Fairing between a drone's wing and the rotor boom beneath it.

- Datum: x along the boom, forward; heights from the boom's axis; mm.
- Boom 20 thick, with a 25 mm coupling on each end. Hand-turned collars of 29 mm begin near x 78 and x -218.
- Underside of the foam wing above, with a 27.6 mm groove along the boom. Aft of x -158 the wing's trailing edge is cut away 34.4 wide.
- Two clamp caps under the boom, at x 20 and -72, each 16 long and 34 wide, with their backs 12 below the axis. Their screws, 14 to either side of the axis, are turned from below.
- Boom and fairing come off the wing together. The loose caps must then stay in place.
- Only air loads at 20 m/s; the clamps carry the thrust.
- Dust, sun, knocks in handling.
- 300 a year for this side.

Nothing but air loads this piece, so between its two ends it can be a thin shell: 1.4 mm of sintered nylon. Powder needs no supports inside the hollow, and the shape would need a costly mould for 300 a year.

It is 43 mm wide round the clamps, whose caps measure 34, and narrows to 30 mm at both ends, where it meets the 29 mm collars almost flush. The top is cut to the wing's underside with no gap, since the foam gives. Aft of x = -158 it closes over the boom and fills the gap in the trailing edge.

Both ends are bored to 25.2 mm and bonded to the couplings, so the shell sits on the boom and not on the wing. Under each cap a cradle with low lips, 0.3 mm clear at either end, keeps the cap in place while the boom is off. Four 5 mm holes let a key reach the clamp screws from below, so boom and fairing come off in one piece.

CAD program (CadQuery, mm):

```python
"""Saddle right. The boom's axis lies at y = -385, z = 231."""

import math
import cadquery as cq

WALL = 1.4
SLIP = 0.3  # play between a cap and each lip of its cradle
WING = [(88, 74, -200, 245, 235), (1040, 62, -138, 256, 251)]
WING_FOIL = (0.13, 0.03)
EDGE = 3.2  # thickness of the wing's trailing edge
MAIN_SPAR_X = 20  # where a clamp sits
REAR_SPAR_X = -72
BOOM_Y = 385
BOOM_Z = 231
BOOM_D = 20
COLLAR_X = (78, -218)
SADDLE = [  # x, half width, bottom, widest line, top, fullness
    (-218, 15, 216, 231, 246, 2.0), (-180, 16.5, 215.8, 235, 247.5, 2.2), (-158, 17, 215.5, 238, 249.5, 2.4), (-120, 18.5, 215, 240, 252, 2.7),
    (-72, 21.5, 214, 240, 254, 3.1), (20, 21.5, 214, 240, 254, 3.1), (45, 20, 214.5, 238, 252, 2.8), (66, 16.5, 215.5, 233, 247.5, 2.2), (78, 15, 216, 231, 246, 2.0),
]
NOTCH_X = -158
CLAMP_SCREW_Y = 14
CLAMP_WALL = 2
CAP_LENGTH = 16
THREAD_D = 25


def block(x0, x1, y0, y1, z0, z1):
    return cq.Workplane("XY", origin=(x0, y0, z0)).box(x1 - x0, y1 - y0, z1 - z0, centered=False)


def boom_rod(x0, x1, d):
    return cq.Workplane("YZ", origin=(x0, BOOM_Y, BOOM_Z)).circle(d / 2).extrude(x1 - x0)


def running_total(lengths):
    totals = [0]
    for length in lengths:
        totals.append(totals[-1] + length)
    return totals


def count_up_to(marks, at):
    """How many of the marks lie at or before that place."""
    return sum(mark <= at for mark in marks)


def smooth(rows, parts):
    """Rows at those parts of the length, on curves that pass through the given ones and never overshoot them."""
    steps = [math.hypot(b[0] - a[0], max(abs(v - u) for u, v in zip(a[1:4], b[1:4]))) for a, b in zip(rows, rows[1:])]
    rates = [[(v - u) / h for u, v in zip(a, b)] for a, b, h in zip(rows, rows[1:], steps)]
    slopes = [rates[0], *([2 * p * q / (p + q) if p * q > 0 else 0 for p, q in zip(a, b)] for a, b in zip(rates, rates[1:])), rates[-1]]
    marks, out = running_total(steps), []
    for s in (marks[-1] * f for f in parts):
        k = min(count_up_to(marks, s), len(steps)) - 1
        t, h = (s - marks[k]) / steps[k], steps[k]
        out.append([(1 + 2 * t) * (1 - t) ** 2 * a + t * (1 - t) ** 2 * h * p + t * t * (3 - 2 * t) * b + t * t * (t - 1) * h * q
                    for a, b, p, q in zip(rows[k], rows[k + 1], slopes[k], slopes[k + 1])])
    return out


def evenly(count):
    return [k / (count - 1) for k in range(count)]


def between(rows, at):
    """The row at that station, on a straight line between its neighbours."""
    k = min(max(count_up_to([r[0] for r in rows], at), 1), len(rows) - 1)
    t = (at - rows[k - 1][0]) / (rows[k][0] - rows[k - 1][0])
    return [a + (b - a) * t for a, b in zip(rows[k - 1], rows[k])]


def round_section(x, half, belly, chine, back, full):
    """A full back and a belly that meet at the widest line."""
    edges = []
    turns = [k * math.pi / 400 for k in range(401)]
    rise = [math.sin(t) ** (2 / full) if 0 < k < 400 else 0 for k, t in enumerate(turns)]
    for high in (back - chine, belly - chine):
        fine = [cq.Vector(x, half * math.copysign(abs(math.cos(t)) ** (2 / full), math.cos(t)), chine + high * r) for t, r in zip(turns, rise)]
        run = running_total((b - a).Length for a, b in zip(fine, fine[1:]))
        points = [fine[0]]
        for k in range(1, 12):
            s = run[-1] * k / 12
            i = count_up_to(run, s) - 1
            points.append(fine[i] + (fine[i + 1] - fine[i]) * ((s - run[i]) / (run[i + 1] - run[i])))
        points.append(fine[-1])
        ways = [cq.Vector(0, 0, way * math.copysign(run[-1] / 12, high)) for way in (1, -1)]
        edges.append(cq.Edge.makeSpline(points, tangents=ways, parameters=list(range(13)), scale=False))
    return cq.Wire.assembleEdges(edges)


def foil_point(row, foil, part, side):
    """x and z at that part of the chord, on the upper (1) or lower (-1) skin of a four-digit section."""
    _, front, rear, nose, tail = row
    chord, (thick, camber) = front - rear, foil
    half = 5 * thick * chord * (0.2969 * part ** 0.5 - 0.126 * part - 0.3516 * part ** 2 + 0.2843 * part ** 3 - 0.1036 * part ** 4)
    mean = camber * chord * (1 - ((part - 0.4) / (0.4 if part < 0.4 else 0.6)) ** 2)
    return front - part * chord, nose + (tail - nose) * part + mean + side * (half + EDGE / 2 * part ** 0.5)


def foil_section(row, foil):
    turns = [k / 12 for k in range(-12, 13)]
    points = [foil_point(row, foil, t * t, math.copysign(1, t)) for t in turns]
    skin = cq.Edge.makeSpline([cq.Vector(x, row[0], z) for x, z in points], parameters=turns)
    return cq.Wire.assembleEdges([skin, cq.Edge.makeLine(skin.endPoint(), skin.startPoint())])


def panel(rows, foil, start, end):
    return cq.Workplane(obj=cq.Solid.makeLoft([foil_section(between(rows, y), foil) for y in (start, end)], True))


def cut_boom_groove(wing):
    """Along the wing's underside, and through its trailing edge."""
    radius = THREAD_D / 2 + 1.3
    return (
        wing
        .cut(boom_rod(-200, 90, 2 * radius))
        .cut(block(-200, 90, BOOM_Y - radius, BOOM_Y + radius, 205, BOOM_Z))
        .cut(block(-200, NOTCH_X, BOOM_Y - 17.2, BOOM_Y + 17.2, 205, 275))
    )


def saddle_body(rows):
    return cq.Workplane(obj=cq.Solid.makeLoft([round_section(*row) for row in rows])).translate((0, BOOM_Y, 0))


def make_saddle_left():
    """The fairing under the wing that covers the boom's clamps. It stays on the boom, and cradles the caps while that is off."""
    rows = smooth(SADDLE, evenly(16))
    room = [(x, half - WALL, bottom + WALL, mid, top + 12, full) for x, half, bottom, mid, top, full in rows]
    back, half = -BOOM_D / 2 - CLAMP_WALL, CAP_LENGTH / 2 + SLIP
    cradle = block(-half - WALL, half + WALL, -7, 7, -20, back + 1.5).cut(block(-half, half, -8, 8, back, 0))

    hollow = saddle_body(room).intersect(block(NOTCH_X + 8, 52, BOOM_Y - 40, BOOM_Y + 40, 200, 280))
    for x in (MAIN_SPAR_X, REAR_SPAR_X):
        hollow = hollow.cut(cradle.translate((x, BOOM_Y, BOOM_Z)))

    key_holes = (  # for the key
        cq.Workplane("XY", origin=(0, BOOM_Y, 205))
        .pushPoints([(x, side * CLAMP_SCREW_Y) for x in (MAIN_SPAR_X, REAR_SPAR_X) for side in (1, -1)])
        .circle(5 / 2)
        .extrude(BOOM_Z - 5 - 205)
    )

    return (
        saddle_body(rows)
        .cut(cut_boom_groove(panel(WING, WING_FOIL, BOOM_Y - 40, BOOM_Y + 40)))
        .cut(block(NOTCH_X, 0, BOOM_Y - 40, BOOM_Y + 40, BOOM_Z + 13.5, 280))
        .cut(hollow)
        .cut(boom_rod(MAIN_SPAR_X + 15, COLLAR_X[0] + 1, THREAD_D + 0.2))
        .cut(boom_rod(COLLAR_X[1] - 1, REAR_SPAR_X - 15, THREAD_D + 0.2))
        .cut(key_holes)
    )


result = make_saddle_left().mirror("XZ")
```
